We need a seal for the battery hatch under a robotic mower, which meets splashes and wet grass from below. The chamber's mouth in the flat plastic floor is 77.6 × 135.6 mm with corner radii of about 6 mm. The hatch has a flat land opposite. Four stops on it, at the screws, hold the two faces 2.6 mm apart.

On the hatch, ribs stand along the long sides with 89.4 mm between them. At the ends the round stops leave 147.4 mm between their nearest points. The seal lies loose between ribs and stops, and must stay there while the owner offers up the hatch from below. It is opened whenever the battery is changed, so it has to recover. One per mower, 30,000 a year.

The stops fix the gap, so the seal's free thickness sets the squeeze. I take 4 mm: closed to 2.6 mm it is squeezed by 35 %, enough to take up small waves in two moulded faces.

Closed-cell EPDM foam needs little screw force, recovers when the hatch is opened, and doesn't soak up water.

The frame measures 88 × 146 mm outside and 78 × 136 mm inside, so it is 5 mm wide all round. When it lies centred, its inner edge is 0.2 mm back from the mouth. Outside, 0.7 mm is left to the ribs and stops, which keep it in place without glue. Pushed right against them, it hangs about 0.5 mm into the mouth on one side, and 4.5 mm of its width still seals there. It is cut whole from sheet on a steel-rule die, with no joint.

The part in CadQuery (millimetres):

```python
"""Hatch seal."""

import cadquery as cq

CHAMBER = (521, 597, -67, 67)
HATCH_SEAL_T = 4


def hatch_plan(out):
    x0, x1, y0, y1 = CHAMBER
    return (
        cq.Sketch()
        .rect(x1 - x0 + 2 * out, y1 - y0 + 2 * out)
        .vertices()
        .fillet(5 + out)
    )


def make_hatch_seal():
    x0, x1, y0, y1 = CHAMBER
    plane = cq.Workplane("XY", origin=((x0 + x1) / 2, (y0 + y1) / 2, 0))
    opening = plane.placeSketch(hatch_plan(1)).extrude(HATCH_SEAL_T)
    return plane.placeSketch(hatch_plan(6)).extrude(HATCH_SEAL_T).cut(opening)


result = make_hatch_seal()
```
